- Job: carry a servo motor's output bearing and bolt the motor to its machine.
- Datum: mounting face and shaft axis; y up, z out of the shaft's end.
- Machine side: 80 mm square flange, four 6.5 mm holes on a 90 mm circle, spigot 70 h7 x 3 mm. Nothing else may stand proud of the face.
- Bearing 20 x 47 x 14 mm, front face 7 mm behind the datum, fixed both ways. Lip seal 35 mm outside, from 4.3 mm behind to 2.7 mm ahead.
- Housing: starts 8 mm behind, bore 75 mm, M4 threads at (21, 35.2) and its quarter-turns; 1.5 mm O-ring between.
- Coils: 28.2 mm behind the datum at 27 mm radius.
- Loads: 538 N radial and 147 N rearward at the bearing; 12 N m.
- IP65; heat leaves through this part.
- 20,000 a year.

Aluminium conducts the heat, and 20,000 a year pays for a die. I cast A380, then machine its locating faces, seats, grooves and screw holes.

The bearing seat is 46.97 mm, 0.03 mm tight. A shoulder stops the outer ring in front, and a 49.5 mm groove takes a circlip behind it. The hub is 54 mm across, which leaves 2.25 mm outside the groove, and ends 2 mm short of the coils.

A 74.94 mm register enters the housing by 5 mm. Its groove squeezes the O-ring from 1.5 to 1.15 mm, inside the screw circle.

Screw seats are cut 5 mm into the mounting face. An M4 head, 4 mm high, lies 1 mm below it, with 3 mm of flange under the head.

Between hub and register the web is 6 mm thick, tied by four 3 mm ribs. Kidney pockets in the spigot and small blind holes at the back take out bulk that would cool slowly.

The part in build123d (millimetres):

```python
"""Front shield."""

import math
from build123d import *

FRAME = 80
FLANGE_T = 8
DRAFT = 1  # outside walls
CORE_DRAFT = 3  # cored pockets
STOCK = 0.5  # on machined faces of castings
LEAD_IN = 0.5
PLAY = 0.06  # H7/f7: comes off each register
CLEAR = {2.5: 2.9, 3: 3.4, 4: 4.5}
BODY_SCREW = (21, 35.2)  # M4, one on each side, set like a pinwheel
GLAND_DEPTH = 1.15
GLAND_W = 2.1
GLAND_AT = 1.2  # from the joint face
STATOR_SEAT = 75  # also the front register
FLANGE_R = 8
SHIELD_EDGE_R = 1.6  # round the flange's rear edge
MOUNT_PCD = 90  # 80 mm servo flange: 4 x 6.5 on 90, spigot 70 h7 x 3
MOUNT_HOLE = 6.5
SPIGOT_D = 70
SPIGOT_H = 3
SCREW_NOTCH = (9, 5)  # width, depth
SEAL = (20, 35, 7)  # its sprung side faces out, toward water and a gearbox's oil; greased between the lips
SEAL_FLOOR_Z = -4.3
SEAL_BACK_D = 30
FRONT_BEARING = (20, 47, 14, 28.6, 7.9)  # 6204: bore, outside, width, inner ring, ball
OUTER_RING_FIT = 0.03  # P7: tight up to 85 C
FRONT_BEARING_Z = -7  # its outer face
ABUTMENT = (41, 0.5)  # relief that keeps the shoulder on the outer ring
BORE_CLIP = (49.5, 1.85, 1.75)  # DIN 472: groove, its width, ring
FRONT_HUB_D = 54
FRONT_HUB_Z = -26.2  # 2 clear of the coils
REGISTER_H = 5
REGISTER_BORE = 68
FRONT_WEB_Z = -3
RIBS = 4
RIB_W = 3
KIDNEY = (23.4, 6.2, 66, 4.5)  # pockets in the spigot: radius, width, angle, depth
CAST_R = 1
CORED = (4.6, 3.5)  # blind holes that take bulk out of the flange's back: only the second figure, their depth, is used; they are CLEAR[4] across


def polar(r, angle):
    return r * math.cos(math.radians(angle)), r * math.sin(math.radians(angle))


def turned(point, angle):
    """A point, with whatever follows its x and y, turned about the origin."""
    c, s = polar(1, angle)
    return (point[0] * c - point[1] * s, point[0] * s + point[1] * c, *point[2:])


def tan(angle):
    return math.tan(math.radians(angle))


def pinwheel(point):
    return [turned(point, -90 * k) for k in range(4)]


def outline(corners):
    """A face from corners (x, y) or (x, y, radius)."""
    spots, runs = [Vector(*c[:2]) for c in corners], []
    for k, here in enumerate(spots):
        radius = corners[k][2] if len(corners[k]) > 2 else 0
        back, on = (spots[k - 1] - here).normalized(), (spots[(k + 1) % len(spots)] - here).normalized()
        half = math.radians(back.get_angle(on)) / 2
        reach = radius / math.tan(half)
        runs.append((here + back * reach, here + (back + on).normalized() * (radius / math.sin(half) - radius), here + on * reach) if radius else (here,))
    edges = []
    for run, following in zip(runs, runs[1:] + runs[:1]):
        if len(run) == 3:
            edges.append(Edge.make_three_point_arc(*run))
        if (following[0] - run[-1]).length > 1e-6:
            edges.append(Edge.make_line(run[-1], following[0]))
    face = Face(Wire(edges))
    return face if face.normal_at().Z > 0 else -face


def section(corners):
    """A half section (radius, z), ready to revolve about z."""
    return Plane.XZ * outline(corners)


def gland(register, z):
    """Half section of the O-ring groove in a register, from z upward."""
    floor = register / 2 - GLAND_DEPTH
    return [(floor, z), (floor + 2, z), (floor + 2, z + GLAND_W), (floor, z + GLAND_W)]


def beyond(contour, way):
    """All that lies beyond a turned contour: way is +1 or -1 along z."""
    far = max(way * p[1] for p in contour) * way + way * 5
    return section([*contour, (contour[-1][0], far), (contour[0][0], far)])


def within(contour):
    """All that lies between a turned contour and the axis."""
    return section([(0, contour[0][1]), *contour, (0, contour[-1][1])])


CORNER_R = 58  # just outside the frame's corners
FRONT_REGISTER_R = (STATOR_SEAT - PLAY) / 2
FRONT_REGISTER_Z = -FLANGE_T - REGISTER_H
FRONT_BEARING_REAR_Z = FRONT_BEARING_Z - FRONT_BEARING[2]
SPIGOT_CONTOUR = [(SEAL[1] / 2 - 2, SPIGOT_H), (SPIGOT_D / 2 - LEAD_IN, SPIGOT_H), (SPIGOT_D / 2, SPIGOT_H - LEAD_IN), (SPIGOT_D / 2, 0), (CORNER_R, 0)]
SEAL_CONTOUR = [(SEAL[1] / 2 + 0.3, SPIGOT_H), (SEAL[1] / 2, SPIGOT_H - 0.8), (SEAL[1] / 2, SEAL_FLOOR_Z), (SEAL_BACK_D / 2, SEAL_FLOOR_Z)]
FRONT_REGISTER_CONTOUR = [(REGISTER_BORE / 2 - 1, FRONT_REGISTER_Z), (FRONT_REGISTER_R - LEAD_IN, FRONT_REGISTER_Z), (FRONT_REGISTER_R, FRONT_REGISTER_Z + LEAD_IN),
                          (FRONT_REGISTER_R, -FLANGE_T), (CORNER_R, -FLANGE_T)]
FRONT_BORE_R = (FRONT_BEARING[1] - OUTER_RING_FIT) / 2
FRONT_SEAT_CONTOUR = [(FRONT_BORE_R + LEAD_IN, FRONT_HUB_Z), (FRONT_BORE_R, FRONT_HUB_Z + LEAD_IN), (FRONT_BORE_R, FRONT_BEARING_Z),
                      (ABUTMENT[0] / 2, FRONT_BEARING_Z), (ABUTMENT[0] / 2 - ABUTMENT[1], FRONT_BEARING_Z + ABUTMENT[1]),
                      (SEAL_BACK_D / 2, FRONT_BEARING_Z + ABUTMENT[1]), (SEAL_BACK_D / 2, SEAL_FLOOR_Z)]
MOUNT_HOLES = pinwheel(polar(MOUNT_PCD / 2, 45))
FRONT_GLAND_Z = -FLANGE_T - GLAND_AT - GLAND_W


def front_shield_casting():
    """As it leaves the die, which parts at the flange's front face."""
    back, ring_end, hub_end = -FLANGE_T - STOCK, FRONT_REGISTER_Z - STOCK, FRONT_HUB_Z
    lean, hub, seat = tan(CORE_DRAFT), FRONT_HUB_D / 2, FRONT_BEARING[1] / 2 - STOCK / 2
    with BuildPart() as casting:
        with BuildSketch(Plane.XY.offset(STOCK)):
            RectangleRounded(FRAME, FRAME, FLANGE_R)
        extrude(amount=STOCK - back, dir=(0, 0, -1), taper=DRAFT)
        fillet(casting.faces().sort_by(Axis.Z)[0].edges(), SHIELD_EDGE_R)
        # spigot and register ring
        revolve(within([(SPIGOT_D / 2 + STOCK, SPIGOT_H + STOCK), (SPIGOT_D / 2 + STOCK + SPIGOT_H * lean, STOCK)]), Axis.Z)
        revolve(within([(FRONT_REGISTER_R + STOCK + REGISTER_H * lean, back), (FRONT_REGISTER_R + STOCK, ring_end)]), Axis.Z)
        # the trough between ring and hub, and the hub
        trough = [(REGISTER_BORE / 2, ring_end), (REGISTER_BORE / 2 - (FRONT_WEB_Z - ring_end) * lean, FRONT_WEB_Z), (0, FRONT_WEB_Z), (0, ring_end)]
        trough[1] += (CAST_R,)
        revolve(section(trough), Axis.Z, mode=Mode.SUBTRACT)
        foot = hub + (FRONT_WEB_Z - hub_end) * tan(DRAFT)
        revolve(section([(0, hub_end), (hub, hub_end, CAST_R), (foot, FRONT_WEB_Z, CAST_R), (foot + 2, FRONT_WEB_Z), (foot + 2, FRONT_WEB_Z + 1), (0, FRONT_WEB_Z + 1)]), Axis.Z)
        with BuildSketch(Plane.XY.offset(FRONT_WEB_Z)):
            with PolarLocations((hub + REGISTER_BORE / 2) / 2, RIBS):
                Rectangle(REGISTER_BORE / 2 - hub + 3, RIB_W)
        extrude(amount=FRONT_WEB_Z - FRONT_REGISTER_Z - 1, dir=(0, 0, -1), taper=CORE_DRAFT)
        # cored seats of seal and bearing
        seal, neck, floor = SEAL[1] / 2 - STOCK / 2, SEAL_BACK_D / 2 - STOCK, FRONT_BEARING_Z - STOCK
        revolve(within([(seal, SPIGOT_H + STOCK), (seal - 0.4, SEAL_FLOOR_Z + STOCK, CAST_R), (neck - 0.2, SEAL_FLOOR_Z + STOCK), (neck, floor),
                        (seat - 0.55, floor, CAST_R), (seat, hub_end)]), Axis.Z, mode=Mode.SUBTRACT)
        radius, width, angle, depth = KIDNEY
        with BuildPart(mode=Mode.PRIVATE) as kidney:
            with BuildSketch(Plane.XY.offset(SPIGOT_H + STOCK)):
                with BuildLine():
                    middle = CenterArc((0, 0), radius, -angle / 2, angle)
                SlotArc(middle, width)
            extrude(amount=depth + STOCK, dir=(0, 0, -1), taper=2 * CORE_DRAFT)
            fillet(kidney.faces().sort_by(Axis.Z)[0].edges(), CAST_R)
        with PolarLocations(0, RIBS):
            add(kidney.part, mode=Mode.SUBTRACT)
        # cored starts of the screw seats and mounting holes
        for places, d, deep in ((pinwheel(BODY_SCREW), SCREW_NOTCH[0] - 2, SCREW_NOTCH[1]), (MOUNT_HOLES, MOUNT_HOLE - STOCK / 2, FLANGE_T + 2 * STOCK)):
            with BuildSketch(Plane.XY.offset(STOCK)):
                with Locations(*places):
                    Circle(d / 2)
            extrude(amount=deep, dir=(0, 0, -1), taper=CORE_DRAFT, mode=Mode.SUBTRACT)
        with BuildSketch(Plane.XY.offset(back)):
            with Locations(*pinwheel((-BODY_SCREW[0], BODY_SCREW[1]))):
                Circle(CLEAR[4] / 2)
        extrude(amount=CORED[1] + STOCK, taper=CORE_DRAFT, mode=Mode.SUBTRACT)
    return casting.part


with BuildPart() as shield:
    add(front_shield_casting())
    revolve(beyond(SPIGOT_CONTOUR, 1), Axis.Z, mode=Mode.SUBTRACT)
    revolve(beyond(FRONT_REGISTER_CONTOUR, -1), Axis.Z, mode=Mode.SUBTRACT)
    revolve(within(SEAL_CONTOUR[:-1]), Axis.Z, mode=Mode.SUBTRACT)
    revolve(within(FRONT_SEAT_CONTOUR), Axis.Z, mode=Mode.SUBTRACT)
    revolve(section(gland(STATOR_SEAT, FRONT_GLAND_Z)), Axis.Z, mode=Mode.SUBTRACT)
    with BuildSketch(Plane.XY.offset(FRONT_BEARING_REAR_Z)):
        Circle(BORE_CLIP[0] / 2)
    extrude(amount=-BORE_CLIP[1], mode=Mode.SUBTRACT)
    with Locations(*MOUNT_HOLES):
        Hole(MOUNT_HOLE / 2)
    with Locations(*pinwheel(BODY_SCREW)):
        Hole(CLEAR[4] / 2)
    with BuildSketch():  # the body screws' seats, open to the side
        with PolarLocations(0, 4):
            with Locations((BODY_SCREW[0], BODY_SCREW[1] + SCREW_NOTCH[0] / 2)):
                SlotCenterToCenter(SCREW_NOTCH[0], SCREW_NOTCH[0], rotation=90)
    extrude(amount=-SCREW_NOTCH[1], mode=Mode.SUBTRACT)

result = shield.part
```
